One side of a 2 kg surveying telescope turns on this stub shaft, which is put in from outside through a 44 mm bore in the supporting fork. Take the outer face of its bearing as zero, with inward negative. The telescope offers a 16 mm bore, 7 mm deep, in a face at -16 mm, with four M3 threads on a 31 mm circle. A 22 mm shaft seal lies from -12.4 to -8.4 mm, and a bearing of 20 mm bore from -7 to 0. Outside it a slip ring with a 20 mm bore, 9.2 mm deep, is held by four M2.5 screws on a 15 mm circle and must clamp the bearing's inner ring. Its four wires pass through to the telescope. Allow for a 100 N knock; 3,000 a year.

A seal lip and a bearing both run on this shaft, so it is 42CrMo4, turned and tapped soft, with its journal then hardened and ground. The flange stands outside the seal, in the weather, so the shaft is nickel-plated; the sizes here are over the nickel.

A 15.98 mm spigot, 4 mm long, centres it in the telescope. The flange is 40 mm across, which passes the 44 mm bore and leaves room for countersunk M3 heads between the 22 mm seal journal and the rim. It is 3 mm thick and the heads lie flush, clear of the seal's housing.

The bearing seat is 20.01 mm, a light press in the bearing's 20 mm bore. A grinding wheel cannot leave a square corner at the 22 mm shoulder, so this one has a radius of 0.2 mm, which is the most allowed: it stays clear of the bearing's own 0.3 mm corner. Beyond the seat the shaft drops to 19.98 mm, so the slip ring slides on easily, and so does the bearing until it meets its seat. The shaft ends at 9 mm with four tapped holes, 0.2 mm short of the floor of the slip ring's bore, so the screws clamp the bearing's inner ring. A 10 mm bore takes the wires. Strength sets none of this: 100 N in the middle of the bearing, 9.5 mm from the flange, bends the 22/10 mm section with about 1 MPa.

CAD program (build123d, mm):

```python
"""Trunnion."""

import math
from collections import namedtuple
from build123d import *

DOWN = (0, 0, -1)
CUT = Mode.SUBTRACT
PITCH = {1.6: 0.35, 2: 0.4, 2.5: 0.45, 3: 0.5, 4: 0.7, 5: 0.8, 6: 1, 8: 1.25}
LEAD_IN = 0.3
Cut = namedtuple("Cut", "kind at way d depth more", defaults=[None])
Turned = namedtuple("Turned", "outer inner", defaults=[()])


def steps(z, *lands):
    """A turned outline from z on: each land is (diameter, to z), or (diameter, diameter, to z) for a cone."""
    points = []
    for *d, to in lands:
        points += [p for p in ((d[0], z), (d[-1], to)) if p not in points[-1:]]
        z = to
    return points


def polar(radius, angle):
    return radius * math.cos(math.radians(angle)), radius * math.sin(math.radians(angle))


def circle_of(radius, count, first=0):
    return [polar(radius, first + 360 * k / count) for k in range(count)]


def rect(u0, u1, v0, v1, r=0):
    return [(u0, v0, r), (u1, v0, r), (u1, v1, r), (u0, v1, r)]


SHAFT_D = 20
BEARING_W = 7
SEAT_CORNER, SEAT_CORNER_R = ((SHAFT_D + 0.01) / 2, -BEARING_W), 0.2  # a grinding wheel leaves no square corner; the bearing's own has 0.3
SEAL_D = 22
SHAFT_BORE = 10
SHAFT_END, SLIP_SHAFT_END = 17, 9  # the first is for the shaft on the telescope's other side, the second for this one
TRUNNION_FACE = -13
HUB_SCREWS = circle_of(7.5, 4)
TRUNNION_SCREWS = circle_of(15.5, 4, 45)
DRIVE_TRUNNION, TRUNNION = (Turned(steps(-20, (15.98, -16), (40, TRUNNION_FACE), (SEAL_D, -BEARING_W), (SHAFT_D + 0.01, 0), (SHAFT_D - 0.02, end)), steps(-20, (SHAFT_BORE, end)))
                            for end in (SHAFT_END, SLIP_SHAFT_END))
FLANGE_HOLES = [Cut("drill", (*p, TRUNNION_FACE), DOWN, 3.4, 4, 6.72) for p in TRUNNION_SCREWS]
TRUNNION_HOLES = [Cut("tap", (*p, SLIP_SHAFT_END), DOWN, 2.5, 6) for p in HUB_SCREWS] + FLANGE_HOLES


def point(axis, level, u, v):
    """u and v are y, z across x; x, z across y; x, y across z."""
    return Vector({"x": (level, u, v), "y": (u, level, v), "z": (u, v, level)}[axis])


def sketch(axis, level, corners):
    """The face inside a polygon with rounded corners."""
    spots, runs, edges = [point(axis, level, *c[:2]) for c in corners], [], []
    for k, (p, corner) in enumerate(zip(spots, corners)):
        radius = corner[2] if len(corner) > 2 else 0
        a, b = (spots[k - 1] - p).normalized(), (spots[(k + 1) % len(spots)] - p).normalized()
        half = math.acos(max(-1, a.dot(b))) / 2
        runs.append([p + a * (radius / math.tan(half)), p + (a + b).normalized() * (radius / math.sin(half) - radius), p + b * (radius / math.tan(half))] if radius else [p])
    for run, following in zip(runs, runs[1:] + runs[:1]):
        edges += [Edge.make_three_point_arc(*run)] if len(run) > 1 else []
        edges.append(Edge.make_line(run[-1], following[0]))
    return Face(Wire(edges))


def spun(corners, mode=Mode.ADD):
    """Revolves an outline of (radius, z, corner radius) about z."""
    revolve(sketch("y", 0, corners), Axis.Z, mode=mode)


def section(shape):
    """Half the section of a turned piece as (radius, z), with a lead-in on every square outside corner."""
    inner = list(shape.inner) or [(0, shape.outer[0][1]), (0, shape.outer[-1][1])]
    inner += [(0, inner[-1][1]), (0, shape.outer[-1][1])] if inner[-1][1] < shape.outer[-1][1] else []
    spots, corners = [Vector(d / 2, z) for d, z in list(shape.outer) + inner[::-1]], []
    for k, p in enumerate(spots):
        a, b = p - spots[k - 1], spots[(k + 1) % len(spots)] - p
        square = p.X > 0 and a.normalized().cross(b.normalized()).Z > 0.999 and min(a.length, b.length) > 2.1 * LEAD_IN
        corners += [p - a.normalized() * LEAD_IN, p + b.normalized() * LEAD_IN] if square else [p]
    return [(p.X, p.Y) for p in corners]


def pilot(cut):
    """Diameter and depth of the drill for a drilled, tapped or reamed hole."""
    if cut.kind == "tap":
        pitch = cut.more or PITCH[cut.d]
        return round(cut.d - pitch, 2), cut.depth + 2 * pitch
    return (round(cut.d - 0.2, 1) if cut.d < 13 else cut.d - 0.25, cut.depth + 0.6) if cut.kind == "ream" else (cut.d, cut.depth)


def machine(cuts):
    """Takes away what the cutters take."""
    cutters = {}
    for cut in cuts:
        mouth, outward = Plane(cut.at, z_dir=cut.way), Plane(cut.at, z_dir=-Vector(cut.way))
        r = cut.d / 2
        if cut.kind == "slot":
            run = Vector(cut.more) - Vector(cut.at)
            floor = Plane(cut.at, x_dir=run, z_dir=outward.z_dir)
            with BuildSketch(floor) as slot:
                SlotCenterPoint((run.length / 2, 0), (0, 0), cut.d)
            extrude(slot.sketch, cut.depth, dir=floor.z_dir, mode=CUT)
            continue
        if cut.kind in ("spot", "ring"):
            outline = rect((cut.more or 0) / 2, r, -cut.depth, 0)
        elif cut.kind == "sink":
            outline = rect((cut.more or 0) / 2, r, -0.5, cut.depth)
        elif cut.kind == "edge":
            outline = [(r - cut.more * (cut.depth + 0.2), -0.2), (r + cut.more * 0.2, -0.2), (r + cut.more * 0.2, cut.depth + 0.2)]
        elif cut.kind == "bore":
            outline = [(0, -0.2), (r + LEAD_IN + 0.2, -0.2), (r, LEAD_IN), (r, cut.depth), (0, cut.depth)]
        else:
            core, deep = pilot(cut)
            outline = [(0, -0.5)] + ([(cut.more / 2 + 0.5, -0.5), (r, cut.more / 2 - r)] if cut.kind == "drill" and cut.more else [(r, -0.5)]) + [(r, cut.depth)]
            outline += ([(core / 2, cut.depth), (core / 2, deep)] if core < cut.d else []) + [(0, deep + 0.3 * core)]
        cutters.setdefault(cut.kind, []).append(mouth.location * Solid.revolve(sketch("y", 0, outline), 360, Axis.Z))
    for alike in cutters.values():
        add(alike, mode=CUT)


shape = TRUNNION
cuts = TRUNNION_HOLES

with BuildPart() as part:
    spun([(*p, SEAT_CORNER_R) if math.dist(p, SEAT_CORNER) < 0.001 else p for p in section(shape)])
    machine(cuts)

result = part.part
```
